A servo joint's driver board has to read the angle of an output that lies at the far end of the motor. This rod brings the angle through the hollow rotor shaft: it turns with the output, while the shaft round it turns 160 times faster, up to 800 rpm. In mm from the output face, it starts in an M3 thread that runs from 3 to 10 in the output flange, passes a bore of 4.5 that ends at 66.5, runs in a plain bush (bore 6, 66.5 to 69.5), and holds a magnet 4 across and 2 thick with its top at 70.5, facing a board at 72.5; it goes in from the board's end, and 120 are needed a year.

The magnet has to stay centred under its sensor, at the end of a rod 66.5 mm long. A thread alone won't do that, so the far end is guided as well.

I turn it from 303 stainless, which hardly disturbs the magnet's field. The M3 end stops at a 4 mm shoulder on the flange at 10 mm; a relief of 2.3 mm just before it lets the shoulder seat fully. The 4 mm shank leaves 0.25 mm all round in the shaft's bore.

The head is 5.96 mm across and runs in the 6 mm bush. It begins at 66.8, so it stays 0.3 mm clear of the step in the shaft. A pocket of 4.05 × 2 mm centres the magnet flush with the top. A slot 1 mm wide and deep across the rim takes a screwdriver, since the rod can be reached only from that end.

The model, in CadQuery:

```python
"""Encoder rod. It is screwed home on its shoulder by the slot in its head. The head runs in the rotor shaft's bush, and centres the magnet in its pocket."""

import cadquery as cq

LEAD_IN = 0.3
SLIP = 0.04
FLANGE_Z = 10
ROD_D, ROD_END, ROD_TOP, ROD_RELIEF, ROD_SLOT = 4, 4, 70.5, (2.3, 1), 1
ROD_BUSH, ROD_BUSH_Z = (6, 7, 3), 66.5
OUTPUT_MAGNET = (4, 2)


def section(profile):
    """A profile of radii and heights, to be revolved about z."""
    return cq.Workplane("XZ").polyline(profile).close()


def rod_section():
    (relief, wide), head, pocket, floor = ROD_RELIEF, (ROD_BUSH[0] - SLIP) / 2, (OUTPUT_MAGNET[0] + 0.05) / 2, ROD_TOP - OUTPUT_MAGNET[1]
    neck = ROD_BUSH_Z + LEAD_IN
    return section([(0, ROD_END), (1.5 - LEAD_IN, ROD_END), (1.5, ROD_END + LEAD_IN), (1.5, FLANGE_Z - wide), (relief / 2, FLANGE_Z - wide), (relief / 2, FLANGE_Z), (ROD_D / 2, FLANGE_Z),
                    (ROD_D / 2, neck), (head - LEAD_IN, neck), (head, neck + LEAD_IN), (head, ROD_TOP), (pocket, ROD_TOP), (pocket, floor), (0, floor)])


rod = rod_section().revolve(360, (0, 0, 0), (0, 1, 0))
slot = cq.Workplane("XY", origin=(0, 0, ROD_TOP)).rect(ROD_BUSH[1], ROD_SLOT).extrude(-ROD_SLOT)

result = rod.cut(slot)
```
